- Grounds a pluggable module to the roof or floor of its port, and that sheet to the front rim round it.
- Datum: the sheet's front edge. The sheet is 0.25 thick and 18.75 wide between the port's walls.
- Module side: the module's face lies 0.05 to 0.45 from the sheet and slides in and out along the port. It may press the part quite flat.
- The roof has an opening from 2.5 to 5.5 behind the edge and another from 9.6. Anything that slides on the sheet must end between them.
- Rim side: a fixed surface 0.15 from the sheet, from 0.2 ahead of the edge to 1.8 behind it.
- Signals of 14 Gb/s call for contacts a few millimetres apart.
- 600,000 a year, for air of -55 to 105 °C.

Being pressed quite flat is the hard case. A finger that recovers from it must be thin and gently curved, so I use hard phosphor bronze 0.05 mm thick and bend the fingers only at a 6 mm radius: 0.05 / (2 x 6) = 0.42% strain, against about 0.5% that the strip springs back from.

Six fingers at 3 mm pitch make a strip 17.7 mm wide. Their crests stand about 0.58 mm off the sheet as bent, and a little more once the tips rest on it, so they still touch a module 0.45 mm away. The tips rest on the sheet 8.5 mm back, between the two openings.

The strip folds round the sheet's edge. A flat land of 1 mm before the fingers takes the laser welds. On the far side a hem 1.8 mm long flares out to the rim. Flared only to the rim's 0.15 mm, it would touch there with no force to keep the contact, so it is bent 5° further out: its free end stands about 0.32 mm off the sheet, and the rim presses it back by 0.17 mm, at 3 x 0.05 x 0.17 / (2 x 1.8²) = 0.39% strain. The fingers likewise are bent 1° more toward the sheet: free, their tips end about 0.12 mm below its face, so the sheet holds them up and they press on it. The model below shows this free shape. A high-speed progressive die makes the part, and nickel goes on after welding.

CAD program (CadQuery, mm):

```python
"""Long EMI spring."""

import cadquery as cq

T = 0.25
FRONT = -0.2
SLIT = 0.3
LEAF_T = 0.05
LEAF_R = 6
LEAF_SET = 0.0175  # slope of the fingers' preload, 1 degree toward the wall
HEM_SET = 0.088  # slope of the hem's preload, 5 degrees toward the flange
LONG_FINGER = dict(count=6, pitch=3, land=1, knee=1.8, crest=5, length=8.5, peak=0.72)
LONG_HEM = 1.8
FLANGE_T = 2
MOUTH_PLAY = 0.15


def bent_strip(points, t, radii):
    """Section of a strip whose middle follows the points, with one inside radius for each corner."""
    points = [cq.Vector(*p) for p in points]
    inside = [0, *radii, 0]
    normals = [cq.Vector(0, 0, 1).cross(b - a).normalized() for a, b in zip(points, points[1:])]
    left, right = [], []
    for point, r, before, after in zip(points, inside, normals[:1] + normals, normals + normals[-1:]):
        mitre, turn = (before + after) * (t / 2 / (1 + before.dot(after))), before.cross(after).z
        left.append(((point + mitre).toTuple(), r + t if r and turn < 0 else r))
        right.append(((point - mitre).toTuple(), r + t if r and turn > 0 else r))
    corners = right + left[::-1]
    section = cq.Sketch().polygon([point for point, _ in corners + corners[:1]])
    for point, r in corners:
        if r:
            section = section.reset().vertices(cq.NearestToPointSelector(point)).fillet(r)
    return section.reset()


def emi_spring(count, pitch, land, knee, crest, length, peak, hem):
    """Strip folded round a wall's front edge on the y axis: fingers on one side, a hem that flares to the flange.

    From a flat land for the welds, a finger heads up from its knee to the peak over its crest, and down to the wall.
    The shape is free: in place, the wall presses the fingers' tips back, and the flange the hem."""
    h = (T + LEAF_T) / 2
    tip, top = h - LEAF_SET * (length - knee), h + peak - LEAF_SET * (crest - knee)
    finger = [(-length, tip), (-crest, top), (-knee, h), (h, h)]
    flare = (MOUTH_PLAY - LEAF_T) / (h + FLANGE_T + FRONT) + HEM_SET
    radii = [LEAF_R, LEAF_R, 2 * LEAF_T, 2 * LEAF_T]
    section = bent_strip(finger + [(h, -h), (-hem, -h - flare * (h + hem))], LEAF_T, radii)
    spring = cq.Workplane("XZ").placeSketch(section).extrude((count * pitch - SLIT) / 2, both=True)
    slits = (
        cq.Workplane("XY", origin=(-(length + SLIT + land) / 2, 0, 0))
        .rarray(pitch, pitch, 1, count - 1)
        .rect(length + SLIT - land, SLIT)
        .extrude(2 * peak)
    )
    return spring.cut(slits)


result = emi_spring(**LONG_FINGER, hem=LONG_HEM)
```
